A fan's swinging head stands on this piece, which tilts in a fork on the pole. Heights are from the tilt axis. The fork has a slot 6.1 mm wide with its floor at -13 mm, round cheeks 24 mm across and an M6 stud on the axis; tilt must stop at 10 degrees each way. The head's vertical steel pin, 10 mm across, hangs 23 mm below a collar that rests at 49 mm, and can be kept by its 3.3 mm groove at 36 mm. The housing, a 114 mm drum centred at 102 mm, has a 54 mm round window about the pin, to be filled without touching. A link 1.5 mm thick with a 7.2 mm eye pulls with 65 N at 56 mm height, 20 mm left of the pin. The head's moment is 1.3 N m. It is seen, so it should be bright; 50,000 a year.

Bearing, tilt stop, window cover and link anchor all meet here, so one casting replaces several fitted pieces. Zinc die-casts thin and takes chrome.

The tongue is 6 mm thick, with a 17 mm recess in each face so that the cheeks grip only on its rim, where friction has the longer lever. Its lower end slopes 10 degrees to both sides and lands flat on the fork's floor. The round neck is 18 mm across, which leaves 4 mm round the reamed 10 mm bore. A side boss takes an M4 screw whose tip runs in the pin's groove.

Above that it opens into a bowl 50 mm across with a 1.6 mm wall. That leaves 2 mm to the window, the same at every swing angle because both are round. The link's pin is cast on, 7 mm across and 1.8 mm high, so a washer under an M3 screw keeps the link without pinching it.

The part in OpenSCAD (millimetres):

```openscad
// Neck.

$fn = 96;
EPS = 0.01;
ARC_STEPS = 16;

DRAFT = 1.5;
PITCH = 0.5;  // M3
TILT = 10;
FORK_R = 12;
FORK_FLOOR = 13;
TONGUE_T = 6;
TILT_HOLE = 6.2;
NECK_TOP = 56;
NECK_SEAT = 49;
NECK_D = 18;
NECK_BORE = 24.5;
KEEPER_Z = 36;
KEEPER_BOSS = 12.2;
ARM_L = 20;
M3_TAP = 10;
BOWL_R = 25;
BOWL_UNDER = 42.5;
BOWL_RIM = 54.5;
BOWL_WALL = 1.6;
PIN_D = 10;
PIVOT_D = 7;    // the link's pin: across, and high
PIVOT_L = 1.8;

function xy(p) = [p[0], p[1]];
function unit(v) = v / norm(v);

// The points of an arc of the given radius, tangent to both sides of a corner.
function arc(before, corner, after, radius) =
    let (
        back = unit(before - corner),
        ahead = unit(after - corner),
        half = acos(back * ahead) / 2,
        centre = corner + unit(back + ahead) * radius / sin(half),
        start = corner + back * radius / tan(half) - centre,
        from = atan2(start[1], start[0]),
        sweep = sign(cross(ahead, back)) * (180 - 2 * half)
    )
    [for (k = [0 : ARC_STEPS])
        let (a = from + sweep * k / ARC_STEPS)
        centre + radius * [cos(a), sin(a)]];

// A closed line through the corners; a third number rounds that corner.
module profile(points) {
    n = len(points);
    polygon([for (i = [0 : n - 1])
        each len(points[i]) == 2
            ? [points[i]]
            : arc(xy(points[i - 1]), xy(points[i]), xy(points[(i + 1) % n]), points[i][2])]);
}

// The profile revolved about the z axis.
module turned(points) {
    rotate_extrude($fn = 180) profile(points);
}

// A round boss or core along z, d across at start and drafted toward end.
module peg(d, start, end, at = [0, 0], draft = DRAFT) {
    length = abs(end - start);
    translate([at[0], at[1], start])
        mirror([0, 0, end > start ? 0 : 1])
            cylinder(h = length, r1 = d / 2, r2 = d / 2 - length * tan(draft));
}

// A blind hole down from z = 0, with the drill's point.
module drilled(d, depth) {
    turned([[0, EPS], [d / 2, EPS], [d / 2, -depth], [0, -depth - 0.3 * d]]);
}

module tapped(d, depth) {
    drilled(d - PITCH, depth + 3 * PITCH);
    translate([0, 0, -depth]) cylinder(h = depth + EPS, d = d);
}

// The boss under the link's pin, kept within the outside of the bowl.
module arm_boss() {
    intersection() {
        peg(PIVOT_D + 2, NECK_TOP, BOWL_UNDER + BOWL_WALL + 0.5, [-ARM_L, 0], draft = -DRAFT);
        translate([0, 0, BOWL_UNDER])
            cylinder(h = NECK_TOP - BOWL_UNDER + 1, r1 = BOWL_R - 1, r2 = BOWL_R);
    }
}

// The swivel bore as cast, and the hollow of the bowl.
module neck_cores() {
    inner = NECK_D / 2;
    outer = BOWL_R - BOWL_WALL;
    floor_z = BOWL_UNDER + BOWL_WALL;
    peg(PIN_D - 0.6, NECK_SEAT, NECK_SEAT - NECK_BORE - 2.5, draft = 1);
    turned([[0, BOWL_RIM + EPS], [0, NECK_SEAT], [inner, NECK_SEAT], [inner + 0.3, floor_z + 0.3, 1],
            [outer - 0.3, floor_z + 1.5, 1], [outer, BOWL_RIM], [outer, BOWL_RIM + EPS]]);
}

module tongue_profile() {
    apex = -FORK_FLOOR / cos(TILT);
    half = FORK_R - 0.5;
    heel = apex + half * tan(TILT);  // two shoulders meet the fork's floor at the ends of the tilt
    profile([[-7.5, 24], [-half, 6, 10], [-half, heel, 1], [0, apex, 40],
             [half, heel, 1], [half, 6, 10], [7.5, 24]]);
}

module tongue() {
    difference() {
        // widest in the middle, drafted toward both cheeks
        rotate([90, 0, 90]) hull() {
            linear_extrude(EPS, center = true) tongue_profile();
            linear_extrude(TONGUE_T, center = true)
                offset(delta = -TONGUE_T / 2 * tan(DRAFT)) tongue_profile();
        }
        for (way = [90, -90])
            rotate([0, way, 0])  // the cheeks grip on the rim only
                peg(17 + 2 * EPS * tan(30), TONGUE_T / 2 + EPS, TONGUE_T / 2 - 0.6, draft = 30);
        rotate([0, 90, 0]) cylinder(h = 2 * TONGUE_T, d = TILT_HOLE, center = true);
    }
}

module neck_body() {
    difference() {
        union() {
            tongue();
            turned([[0, 18], [NECK_D / 2, 21, 4], [NECK_D / 2, BOWL_UNDER, 1],
                    [BOWL_R, BOWL_UNDER + 1.5, 2.5], [BOWL_R, BOWL_RIM], [0, BOWL_RIM]]);
            translate([0, 0, KEEPER_Z]) rotate([-90, 0, 0]) cylinder(h = KEEPER_BOSS, r = 4.5);
        }
        neck_cores();
    }
    arm_boss();
    peg(PIVOT_D, NECK_TOP, NECK_TOP + PIVOT_L, [-ARM_L, 0], draft = 1);  // the link's fixed pin
}

difference() {
    neck_body();
    translate([0, 1, KEEPER_Z]) rotate([-90, 0, 0]) cylinder(h = KEEPER_BOSS - 1 + EPS, d = 4);  // M4
    translate([-ARM_L, 0, NECK_TOP + PIVOT_L]) tapped(3, M3_TAP);
    translate([0, 0, NECK_SEAT]) drilled(PIN_D, NECK_BORE);
}
```
